A travelling bridge pulls the moving end of a cable drag chain along beside it. Design the bracket that joins the two.

Zero is the inner of two M4 threads in the bridge's flat rear face; x points outward along the bridge, y back, z up.

- Second thread at x = 25 mm. The bridge ends at x = 75.
- The chain's end tongue lies flat at z = 29 mm. It covers x = 80.5 to 161.5 and y = 21 to 47, and is screwed down from above with two M4 at x = 103 and 139, y = 39.
- Load: 10 N of chain and leads, in any direction, with starts and stops all day.
- A window pane stands at x = 173.
- Solvent mist. One per machine, 120 a year.

The chain hangs beyond the end of the bridge, so the bracket has to reach sideways as well as back. One laser-cut blank of 3 mm steel does it with a single bend. A 45 mm wide tab takes the two bridge screws, and a shelf 32 mm deep runs out under the whole chain tongue, ending about 12 mm short of the pane.

The shelf is a cantilever from the tab's edge, 86 mm to the chain's middle. With 10 N it sees 860 N mm over a section modulus of 49 mm³, or 17 MPa, and gives 0.13 mm. Thinner sheet would survive, but the chain would bounce more.

A tapped hole in 3 mm holds only four M4 threads, so two 5.4 mm holes take clinch nuts from below. The chain is then screwed down from above without holding a nut. Zinc plating protects it.

The model, in CadQuery:

```python
"""Y chain bracket, on the back of the bridge. The brief's zero, the inner thread, lies at x = 335, y = 30, z = 105 here; the axes point the same way."""

import cadquery as cq

HEAVY = 3.04
CLEAR = {3: 3.4, 4: 4.5, 5: 5.5, 6: 6.6, 8: 9, 10: 11}
CLINCH_HOLE = {3: 4.2, 4: 5.4, 5: 6.4}
SADDLE_TOP = 66
BRIDGE_HALF = 30
CHAIN_WIDTH = {"X": 66, "Y": 81}
CHAIN_BEND = {"X": 75, "Y": 100}
CHAIN_RISE = {axis: 2 * bend for axis, bend in CHAIN_BEND.items()}
Y_CHAIN_X = 456
Y_CHAIN_END = 55
CHAIN_SCREWS = [(14, -18), (14, 18)]
Y_BRACKET_SCREWS = [(335, 105), (360, 105)]  # (x, z)

shelf = CHAIN_RISE["Y"] - SADDLE_TOP
foot = Y_BRACKET_SCREWS[0][1] - 10
back = Y_CHAIN_END + 26
end = Y_CHAIN_X + CHAIN_WIDTH["Y"] / 2

# Sheet folded square; the inside radius is one thickness
bracket = (
    cq.Workplane("YZ", origin=(325, 0, 0))
    .moveTo(BRIDGE_HALF, foot)
    .lineTo(BRIDGE_HALF, shelf - 2 * HEAVY)
    .tangentArcPoint((BRIDGE_HALF + 2 * HEAVY, shelf), relative=False)
    .lineTo(back, shelf)
    .lineTo(back, shelf - HEAVY)
    .lineTo(BRIDGE_HALF + 2 * HEAVY, shelf - HEAVY)
    .tangentArcPoint((BRIDGE_HALF + HEAVY, shelf - 2 * HEAVY), relative=False)
    .lineTo(BRIDGE_HALF + HEAVY, foot)
    .close()
    .extrude(370 - 325)
)

# Shelf under the chain
bracket = bracket.union(
    cq.Workplane("XY", origin=(325, Y_CHAIN_END - 6, shelf - HEAVY))
    .box(end - 325, 32, HEAVY, centered=False)
)

# Screws into the bridge
bracket = (
    bracket.copyWorkplane(cq.Workplane("XZ", origin=(0, BRIDGE_HALF, 0)))
    .pushPoints(Y_BRACKET_SCREWS)
    .hole(CLEAR[4], HEAVY)
)

# Clinch nuts for the chain end
bracket = (
    bracket.copyWorkplane(cq.Workplane("XY", origin=(0, 0, shelf)))
    .pushPoints([(Y_CHAIN_X + v, Y_CHAIN_END + u) for u, v in CHAIN_SCREWS])
    .hole(CLINCH_HOLE[4], HEAVY)
)

result = bracket
```
